A 363 kg camera robot drives among people and scenery at 300 mm/s. The flat end of each base corner needs a soft strip that feels a touch and then gives way while the brakes act.

Datum: the flat steel skirt face behind the strip.

- Length on that face: 217 mm. At each end the base turns by 60° and the next strip begins; the corner must close without a gap.
- Two rows share a skirt 209 mm high, so each has up to 104 mm.
- It carries a tape switch, 14 × 4 mm and 140 mm long, which must trip within 2 mm when something pushes on the strip in front of it.
- After tripping, at least 18 mm more to crush.
- Energy of a full-speed bump: 16 J.
- 240 a year.

Feeling first and crushing afterwards asks for two chambers, one behind the other. An extruded EPDM profile gives both in one section, and a simple extrusion die is affordable where a mould for each length is not.

The section is a hollow D, 88 mm high and 34 mm deep, with 3 mm walls and 14 mm rounds at the front. A 2 mm web splits it. In front of the web is a slot 6 mm deep for the 4 mm tape and 1 mm of steel behind it, so the skin meets the tape after 1 mm. Behind the web lie 20 mm of air to crush.

The web alone is too soft to hold the tape against the push. It stands 80 mm high between the walls, and with EPDM at about 5 MPa, 1 mm of give along the tape's 140 mm takes only 192 × 5 × (140 × 2³ / 12) / 80³ = 0.2 N. A tape switch needs several newtons, so a bare web would bow back into the air behind it and use up crushing room before the switch trips. The tape is therefore glued along the middle of a steel strip 1 mm thick, 76 mm high and 140 mm long, and slides in with it; a dab of glue at each end keeps the steel in place on the web.

The steel's long edges bear on the web close to the walls, 4.5 mm inside the walls' middle. With 10 N on the tape, 5 N at each edge, the walls turn a little and let the steel down by 5 × 4.5² × 20 / (4 × 5 × 140 × 3³ / 12) = 0.3 mm. The bending of the steel and the squeeze of the rubber add less than 0.2 mm. The skin has then moved 1.5 mm, so the tape is ordered to close within 0.5 mm at 10 N. That just keeps the 2 mm as drawn, and leaves 19.5 mm to crush. But an extruded slot can come out 0.5 mm too deep, so the back of the steel is packed with plastic tape until the gap between switch and skin is 0.5 mm. The switch then trips by 0.5 + 0.5 + 0.5 = 1.5 mm.

The neighbouring strips are cut from the same profile, so their designer is asked to put the same steel behind their tapes: 140 mm long next to the corner and 460 mm along the side.

Both ends are mitred at 30°, half of the corner's 60°. The strip is 217 mm long at the skirt and grows to 256 mm at its front, where it meets the next strip edge to edge. The open ends let the tape slide in and its leads pass on to the neighbour.

CAD program (OpenSCAD, mm):

```openscad
// Nose bumper.

$fn = 96;

SIDE = 355;  // column axis to a long side
NOSE = 524;  // column axis to a cut corner
NOSE_HALF = (2 * SIDE - NOSE) / sqrt(3);
SKIRT_T = 1.9;
BAND_H = 88;
BAND_T = 34;
BAND_WALL = 3;
BAND_WEB = 2;
BAND_R = 14;
TAPE_OUT = 26;
BACKING_T = 1;  // steel strip between the web and the tape switch

MITRE = 30;
NOSE_BAND = 2 * (NOSE_HALF + SKIRT_T * tan(MITRE));

module skin(inset = 0) {
    hull() {
        translate([inset, inset - BAND_H / 2])
            square([BAND_T - BAND_R - inset, BAND_H - 2 * inset]);
        for (side = [-1, 1])
            translate([BAND_T - BAND_R, side * (BAND_H / 2 - BAND_R)])
                circle(r = BAND_R - inset);
    }
}

// A hollow D, with a web that carries the tape switch behind its face.
module band_section() {
    difference() {
        skin();
        skin(BAND_WALL);
    }
    translate([TAPE_OUT - BACKING_T - BAND_WEB / 2, 0])
        square([BAND_WEB, BAND_H - 2 * BAND_WALL], center = true);
}

module band(length) {
    a = length / 2 + 2 * BAND_T * tan(MITRE);
    intersection() {
        rotate([90, 0, 90])
            linear_extrude(height = length + 2 * BAND_T, center = true)
                band_section();
        linear_extrude(height = 2 * BAND_H, center = true)
            polygon([
                [-length / 2, 0],
                [length / 2, 0],
                [a, 2 * BAND_T],
                [-a, 2 * BAND_T]
            ]);
    }
}

band(NOSE_BAND);
```
